Fixed friction face of a spring-applied brake, inside a robot joint.

- Datum: the friction face.
- Lining: a ring 72 to 88 mm across presses on it with 222 N and rubs with a friction of 0.35.
- Four spacer sleeves, 5 mm outside, stand on the same face on a 94 mm circle, first at 52.5°. M3 screws run through them into the brake's body behind.
- In front: a potted motor winding, 81.5 to 114 mm across, ends 3.9 mm from the datum. Nothing may touch it.
- Housing: 108 mm bore.
- A 60 mm hub turns in the middle.
- Dry, indoors. 1,000 a year.

The plate takes half the brake's torque, 222 × 0.35 × 0.04 = 3.1 N m, so mild steel is ample; flatness matters more. It is laser cut, countersunk and ground on both faces, which gives the lining full contact and the sleeves a common plane.

Three millimetres of thickness leaves 0.9 mm to the winding. Screw heads standing proud would use that up, so the four 3.4 mm holes are countersunk to 6.8 mm on the winding side. The sink is 1.7 mm deep and leaves 1.3 mm of full hole.

The bore is 72 mm, level with the lining's inner edge and 6 mm clear of the hub all round. The 104 mm outside supports the sleeves fully and leaves 2 mm to the housing.

CAD program (build123d, mm):

```python
"""Brake plate. Its countersunk face, toward the winding, is z = 0; the friction face, the brief's datum, is z = 3."""

import math
from typing import NamedTuple
from build123d import *

def polar(radius, angle):
    return radius * math.cos(math.radians(angle)), radius * math.sin(math.radians(angle))


class Pattern(NamedTuple):
    """Evenly spaced places on a circle about the axis."""

    d: float
    count: int
    first: float = 0

    @property
    def angles(self):
        return [self.first + 360 * k / self.count for k in range(self.count)]

    @property
    def spots(self):
        return [polar(self.d / 2, angle) for angle in self.angles]


class Ring(NamedTuple):
    """Sizes of a ring: here the brake's body, whose bore the plate shares."""

    bore: float
    d: float
    width: float


CLEARANCE = {2: 2.4, 3: 3.4, 4: 4.5, 5: 5.5}  # ISO 273 medium
SINK_D = 6.8  # for ISO 10642 M3
BRAKE_PLATE_D = 104
BRAKE_PLATE_T = 3
BRAKE = Ring(72, 102, 7)
BRAKE_SPRINGS = Pattern(94, 12, 7.5)
SLEEVES = Pattern(BRAKE_SPRINGS.d, 4, 52.5)


def from_front(pattern, z=0):
    return Locations(*[Location((x, y, z), (180, 0, 0)) for x, y in pattern.spots])


def annulus(bore, d, z=0):
    with BuildSketch(Plane.XY.offset(z)) as face:
        Circle(d / 2)
        Circle(bore / 2, mode=Mode.SUBTRACT)
    return face.sketch


with BuildPart() as plate:
    extrude(annulus(BRAKE.bore, BRAKE_PLATE_D), BRAKE_PLATE_T)
    with from_front(SLEEVES):
        CounterSinkHole(CLEARANCE[3] / 2, SINK_D / 2, counter_sink_angle=90)

result = plate.part
```
